One of a drone's control antennas has to stand upright at the tail, clear of the propeller. It is a soft T dipole of 3.5 g. Its tee is 5.4 mm thick and 39 long, its feed points at the centre line, and the lead ends in a plug that passes a 3 mm hole. With x to the left of the centre line, y rearward from the aircraft's midpoint and z above the ground, the feed's middle is at (28, 87.3, 72.4) and the antenna leans back 12°. One M3 screw is available at (12, 81.5), above a plate whose top is at z 38 and whose edge is at x 16.5 from y 73 back. The plate is 2 mm thick, and a window in it has its left edge at x 6.5, straight from y 55 to 68. A neighbour's ear, 1.2 mm thick, lies under the same screw, and its block begins at y 82, with a 6.2 mm bore above the ear for the screw's head. The propeller sweeps to x 35 at z 33 to 41. The antenna must be replaceable without tools; 1,000 a year.

With a single screw, the first problem is turning. I run a lip down beside the plate's edge, 0.3 mm off it and 15 mm long, so a knock on the antenna from behind pushes the lip against the plate. A knock from the front swings the lip away: only its last 1.5 mm, behind the screw, would then meet the plate, after some 9°. So the ear has an arm, at least 6 mm wide, forward over the plate, its top at z 40.7 to pass under the battery, which lies at 41. The arm carries a tongue 2 mm down into the window at y 62 to 67, 0.25 mm off its left edge. That stops the other way within 1°. The ear steps over the neighbour's 1.2 mm and stops a quarter short of its block; only a 5.7 mm disc under the screw head runs on into the block's bore. Under the screw head it is 1.2 mm thick.

From there a rounded column, 7.8 x 7.6 mm at the head and 2 mm thicker at the foot, rises beside the antenna at the same 12° lean. It stays inside x 35 where the propeller passes. Two clips, 4 mm thick, hold the tee about 15 mm above and below the feed. Their bore is 5.1 mm on a 5.4 tee, with a 4 mm mouth, so the soft tee snaps in by hand and is gripped. A notch clears the feed, and a 3 mm hole lets the plug and lead through the column.

I print it in PA12 powder, lying down, so that the layers run along the column and a bend doesn't part them.

CAD program (build123d, mm):

```python
"""Upright holder."""

from build123d import *

PLATE_T = 3
ARM_T = 6
TOP_T = 2
BAY_H = 20
Z_BOTTOM = 4  # height of the frame on its four guards
Z_ARM = Z_BOTTOM + PLATE_T
Z_DECK = Z_ARM + ARM_T
Z_BAY = Z_DECK + PLATE_T
Z_LID = Z_BAY + BAY_H
Z_TOP = Z_LID + TOP_T
TAIL_POST = (12, 81.5)
M3_CLEAR = 3.2
PRINT_PLAY = 0.25  # a side, between a printed piece and what it fits round
TAIL_END = 104
BLOCK_Y = (82, 95)
EAR_R, EAR_H, EAR_SEAT, EAR_ROUND, HEAD_ROOM_D = 4.8, 4.2, 1.2, 1, 6.2  # screw ears of the antenna mount and the upright holder
DIPOLE_AT = (28, 87.3, 72.4)
DIPOLE_LEAN = 12
TEE_D = 5.4
TEE_GRIP = 0.3
COLUMN_X, COLUMN_W, COLUMN_R, COLUMN_FLARE = (17.2, 25), 7.6, 2.4, 2  # at its head; it is that much thicker at its foot
COLUMN_TOP, COLUMN_L, HEAD_SLOPE, HEAD_R, HEEL_Z, HEEL = 18.2, 56, 20, 1.8, Z_TOP, (3, 5)  # its top is that far above the dipole's feed
CLIP_AT, CLIP_T, CLIP_R, CLIP_GAP, CLIP_OUT, CLIP_ROUND = (15.2, -15), 4, 4.8, 4, 5.4, 0.9
FEED_NOTCH = [(1, -8, 0), (-1.3, -4.4, 3), (-4.3, -2.6, 1.5), (-4.3, 3.2, 1.5), (-0.8, 3.8, 1.2), (1, 7, 0)]  # in the column, round the dipole's feed
FEED_HOLE_D = 3  # passes the lead's U.FL plug
LIP_X, LIP_Y, LIP_Z = (16.8, 19.6), (68, 83), (35, 37.5, 41)  # heights of its underside, its tip and its root
TONGUE_X, TONGUE_Y, TONGUE_Z = (3.25, 6.25), (62, 67), (36, 40.7)  # in the top plate's window, whose left edge is at x 6.5; its top passes under the battery
TONGUE_ARM = [(TONGUE_X[0], TONGUE_Y[0]), (9.25, TONGUE_Y[0]), (15, 79), (9, 81), (TONGUE_X[0], TONGUE_Y[1])]  # from the tongue back into the ear
UP = (Align.CENTER, Align.CENTER, Align.MIN)


def profile(points, radius=0):
    """A face through (x, y) or (x, y, corner radius)."""
    with BuildSketch() as sketch:
        Polygon(*[p[:2] for p in points], align=None)
        for p in points:
            r = p[2] if len(p) > 2 else radius
            if r:
                fillet(sketch.vertices().sort_by_distance((p[0], p[1], 0))[0], r)
    return sketch.sketch


UPRIGHT = Pos(DIPOLE_AT) * Rot(-DIPOLE_LEAN, 0, 0)


def make_dipole_clip():
    """Two fingers that close round the tee, which stands on z; their flared mouth looks along +x."""
    root, gap = sum(COLUMN_X) / 2 - DIPOLE_AT[0], CLIP_GAP / 2
    finger = [(root, COLUMN_W / 2 - 0.8, 2), (0.5, CLIP_R + 0.5, CLIP_R), (CLIP_OUT, gap + 2.2, 1.2)]
    mouth = [(0, gap), (CLIP_OUT - 2, gap), (CLIP_OUT, TEE_D / 2 + 0.1)]
    with BuildPart() as clip:
        extrude(profile([(x, -y, r) for x, y, r in finger] + finger[::-1]), amount=CLIP_T / 2, both=True)
        fillet(clip.edges().filter_by(Axis.Z, reverse=True), CLIP_ROUND)
        with BuildSketch():
            Circle((TEE_D - TEE_GRIP) / 2)
            add(profile([(x, -y) for x, y in mouth] + mouth[::-1]))
        extrude(amount=CLIP_T, both=True, mode=Mode.SUBTRACT)
    return clip.part


inner, outer = (x - DIPOLE_AT[0] for x in COLUMN_X)
ear_z, heel_x = Z_TOP + EAR_SEAT, COLUMN_X[1] + 0.5
with BuildPart() as lip:  # along the top plate's edge; it keeps the holder from swinging forward on its screw
    with BuildSketch(Plane.YZ.offset(LIP_X[0])):
        add(profile([(LIP_Y[0], LIP_Z[0]), (LIP_Y[1], LIP_Z[0]), (LIP_Y[1], LIP_Z[2]), (LIP_Y[0], LIP_Z[1])], EAR_ROUND))
    extrude(amount=LIP_X[1] - LIP_X[0])
    fillet(lip.faces().sort_by(Axis.X)[-1].edges(), CLIP_ROUND)
with BuildPart() as ear:
    with BuildSketch(Plane.XY.offset(ear_z)):
        with Locations(TAIL_POST):
            Circle(EAR_R)
        with Locations((LIP_X[1], TAIL_POST[1])):
            Circle(COLUMN_W / 2)
        make_hull()
    extrude(amount=EAR_H - EAR_SEAT)
    fillet(ear.edges().group_by(Axis.Z)[-1], EAR_ROUND)
    split(bisect_by=Plane.XZ.offset(PRINT_PLAY - BLOCK_Y[0]))  # it ends at the antenna mount's block
    with BuildSketch(Plane.XY.offset(Z_TOP + PRINT_PLAY)):  # the arm, close over the top plate
        add(profile(TONGUE_ARM))
    extrude(amount=TONGUE_Z[1] - Z_TOP - PRINT_PLAY)
    with Locations((*TAIL_POST, Z_TOP)):  # room for the antenna mount's ear
        Cylinder(EAR_R + PRINT_PLAY, EAR_SEAT, align=UP, mode=Mode.SUBTRACT)
    with Locations((TONGUE_X[0], TONGUE_Y[0], TONGUE_Z[0])):  # the tongue keeps the holder from swinging backward on its screw
        Box(TONGUE_X[1] - TONGUE_X[0], TONGUE_Y[1] - TONGUE_Y[0], TONGUE_Z[1] - TONGUE_Z[0], align=(Align.MIN, Align.MIN, Align.MIN))
with BuildPart() as holder:
    for z, flare in ((COLUMN_TOP - COLUMN_L, COLUMN_FLARE), (COLUMN_TOP + 1, 0)):
        with BuildSketch(Plane(UPRIGHT).offset(z)):
            with Locations((outer, 0)):
                RectangleRounded(outer - inner + flare, COLUMN_W, COLUMN_R, align=(Align.MAX, Align.CENTER))
    loft()
    split(bisect_by=Plane(UPRIGHT * Pos(outer, 0, COLUMN_TOP) * Rot(0, -HEAD_SLOPE, 0)), keep=Keep.BOTTOM)
    fillet(holder.faces().sort_by(Axis.Z)[-1].edges(), HEAD_R)
    with BuildSketch(Plane.XZ):  # its foot steps over the top plate, and its heel runs in under the outer face
        add(profile([(0, ear_z), (LIP_X[0], ear_z), (LIP_X[0], HEEL_Z), (heel_x - HEEL[0], HEEL_Z, 2), (heel_x, HEEL_Z + HEEL[1]), (heel_x, HEEL_Z + COLUMN_L), (0, HEEL_Z + COLUMN_L)]))
    extrude(amount=-TAIL_END, mode=Mode.INTERSECT)
    with BuildSketch(Plane(UPRIGHT * Rot(90, 0, 0))):
        add(profile([(outer + u, v, r) for u, v, r in FEED_NOTCH[::-1]]))
    extrude(amount=COLUMN_W, both=True, mode=Mode.SUBTRACT)
    with Locations(*[UPRIGHT * Pos(0, 0, z) for z in CLIP_AT]):
        add(make_dipole_clip())
    add([lip.part, ear.part])
    with Locations((*TAIL_POST, ear_z)):
        Cylinder(HEAD_ROOM_D / 2 - PRINT_PLAY, EAR_SEAT, align=UP)
    with Locations(UPRIGHT * Rot(0, -90, 0)):
        Cylinder(FEED_HOLE_D / 2, COLUMN_FLARE - inner, align=UP, mode=Mode.SUBTRACT)
    with Locations((*TAIL_POST, Z_TOP + EAR_H)):
        CounterBoreHole(M3_CLEAR / 2 + 0.1, HEAD_ROOM_D / 2, EAR_H - 2 * EAR_SEAT, EAR_H)

result = holder.part
```
